We need a watertight cap over the brake and encoder at the inner end of a wheel drive; 240 a year. It sees mud, spray and washing, but no working load.

Measure from the motor case's shoulder, backwards along the axis. The case's spigot is 135.9 mm across and 10 mm long. It carries an O-ring of 2 mm cord in a groove with a 133 mm root, 3.85 to 6.5 mm back; fitted, the ring stands 137 mm across. Three M4 pillars end 85 mm back, on a 124 mm circle at 40, 155 and 280 degrees, anticlockwise from the top as seen from the wheel. The shaft ends 79.8 mm back.

A round cable socket with an M25 × 1.5 thread, 5 mm long, goes 48 mm above the axis, facing backwards. The whole drive is pulled out through a 142.4 mm hole, and a wall stands 96 mm back, with a 36 mm hole in line with the socket for it and its plug.

The ring needs a round, smooth bore and the drive must pass a 142.4 mm hole, so there are only a few millimetres for the wall. I turn a cup from solid 6061: 140 mm outside, 136 mm inside, which leaves 2 mm. Much of the bar becomes chips, but there is no tool to pay for, and the sealing bore comes straight off the lathe. It is anodised black.

The bore squeezes the cord from 2 to 1.5 mm, or 25 %. At the mouth it opens to 138.3 mm over 2.5 mm, at 25 degrees, wider than the standing ring. The ring is therefore pressed in gently and not cut.

The 4 mm end wall rests on the pillars, and the lip stops 0.5 mm short of the shoulder, so the pillars alone set its place. Three 4.5 mm holes take the screws, each sealed by a flat aluminium ring, 1 mm thick, under the screw's head. Their uneven angles let the cover fit only one way, with the M25 socket hole at the top.

CAD program (build123d, mm):

```python
"""Drive cover. z runs along the axis towards the wheel, with the motor case's shoulder at z = -36; x points up."""

import math
from build123d import *

DOWN = (Align.CENTER, Align.CENTER, Align.MAX)
CLEAR = {3: 3.4, 4: 4.5, 5: 5.5, 6: 6.6, 8: 9, 10: 11, 12: 13.5}
CASE_D = 142
CASE_SPIGOT = 136
CASE_PCD = 124
SHIELD_Z = -51
PILLAR_L = 70
COVER_SEAT = -36
COVER_END = 4
COVER_Z, COVER_LIP = SHIELD_Z - PILLAR_L - COVER_END, COVER_SEAT - 0.5
DRIVE_SOCKET = 25
DRIVE_SOCKET_R = 48
O_RING_LEAD, O_RING_LEAD_ANGLE = 2.5, 25  # the bore's widened mouth: length, and degrees from the axis


def circle_of(pcd, count, z=0, start=0, flip=False):
    """Places on a bolt circle about z."""
    return [Rot(0, 0, start + 360 * k / count) * Pos(pcd / 2, 0, z) * Rot(180 * flip, 0, 0) for k in range(count)]


def at_angles(radius, angles, flip=False):
    """Places on a circle about z."""
    return [circle_of(2 * radius, 1, start=angle, flip=flip)[0] for angle in angles]


def drill(places, d, depth):
    with Locations(*places):
        Cylinder(d / 2, depth, align=DOWN, mode=Mode.SUBTRACT)


def steps(z, *lands, bore=False, edge=0.5):
    """A turned contour as (diameter, z) corners, from lands of (diameter, the z where it ends), with a chamfer on each standing edge."""
    contour, out = [], -1 if bore else 1
    for k, (d, end) in enumerate(lands):
        before, after = (out * (d - lands[j][0]) / 2 if 0 <= j < len(lands) else 2 * edge for j in (k - 1, k + 1))
        lead, trail = (min(edge, rise / 2) for rise in (before, after))
        contour += [(d - 2 * out * lead, z), (d, z + lead)] if lead > 0 else [(d, z)]
        contour += [(d, end - trail), (d - 2 * out * trail, end)] if trail > 0 else [(d, end)]
        z = end
    return contour


def turn(outside, inside=None, mode=Mode.ADD):
    """Revolves what lies between two contours about z."""
    inside = inside or [(0, outside[0][1]), (0, outside[-1][1])]
    revolve(Face(Wire.make_polygon([(d / 2, 0, z) for d, z in [*outside, *reversed(inside)]])), Axis.Z, mode=mode)


O_RING_MOUTH = CASE_SPIGOT + 2 * O_RING_LEAD * math.tan(math.radians(O_RING_LEAD_ANGLE))
PILLARS = at_angles(CASE_PCD / 2, (40, 155, 280), flip=True)  # uneven, so that the cover fits one way only
SOCKET_AT = Pos(DRIVE_SOCKET_R, 0, COVER_Z) * Rot(180, 0, 0)
COVER = (
    steps(COVER_Z, (CASE_D - 2, COVER_LIP)),
    [(0, COVER_Z), (0, COVER_Z + COVER_END), (CASE_SPIGOT, COVER_Z + COVER_END), (CASE_SPIGOT, COVER_LIP - O_RING_LEAD), (O_RING_MOUTH, COVER_LIP)],
)

with BuildPart() as cover:
    turn(*COVER)
    drill([Pos(0, 0, COVER_Z) * p for p in PILLARS], CLEAR[4], COVER_END)
    drill([SOCKET_AT], DRIVE_SOCKET, COVER_END)

result = cover.part
```
